A diagonal brace on the sprayer's rear leg is a square tube, 30 × 30 mm with a 1.5 mm wall. At each end an M10 bolt passes straight through both walls and clamps the brace against a 6 mm lug. The bolt is tightened to about 20 kN, which would fold the thin walls inward. Please design the piece inside the tube that takes this clamping force. The holes in the brace will be drilled to suit it, but keep them under 18 mm so that enough of the 30 mm face remains. The joint gets wet and muddy. Quantity: 800 a year.

Only a short column round the bolt is needed, so I saw it from round S355 tube, 15 mm outside with a 2 mm wall. The 11 mm bore clears the M10 bolt.

It is 30 mm long, the full width of the brace. Its ends lie flush with both faces, so bolt head and lug press on the sleeve and not on the 1.5 mm walls. The ring's area is 82 mm², and 20 kN on it is 245 MPa, below the 355 MPa yield. A 1 mm wall on the same bore would have only 38 mm² and would yield.

The sleeve is welded into the brace and coated with it, so it cannot drop out when the bolt is removed.

The model, in build123d:

```python
"""Brace sleeve."""

from collections import namedtuple
from math import cos, radians, sin
from build123d import *

Tube = namedtuple("Tube", "w h wall length start end", defaults=(0, 0))
BRACE_SPAN = 500
BRACE_END = 18
BRACE = Tube(30, 30, 1.5, BRACE_SPAN + 2 * BRACE_END)
BRACE_SLEEVE = Tube(15, 0, 2, BRACE.h)  # keeps the bolt from crushing the brace


def tube_section(tube):
    with BuildSketch() as section:
        if tube.h:
            RectangleRounded(tube.w, tube.h, 2 * tube.wall)
            RectangleRounded(tube.w - 2 * tube.wall, tube.h - 2 * tube.wall, tube.wall, mode=Mode.SUBTRACT)
        else:
            Circle(tube.w / 2)
            Circle(tube.w / 2 - tube.wall, mode=Mode.SUBTRACT)
    return section.sketch


tube = BRACE_SLEEVE

with BuildPart() as length:
    extrude(Pos(0, 0, -2 * tube.w) * tube_section(tube), tube.length + 4 * tube.w)
    for z, mitre, keep in ((0, tube.start, Keep.TOP), (tube.length, tube.end, Keep.BOTTOM)):
        split(bisect_by=Plane((0, 0, z), z_dir=(-sin(radians(mitre)), 0, cos(radians(mitre)))), keep=keep)

result = length.part
```
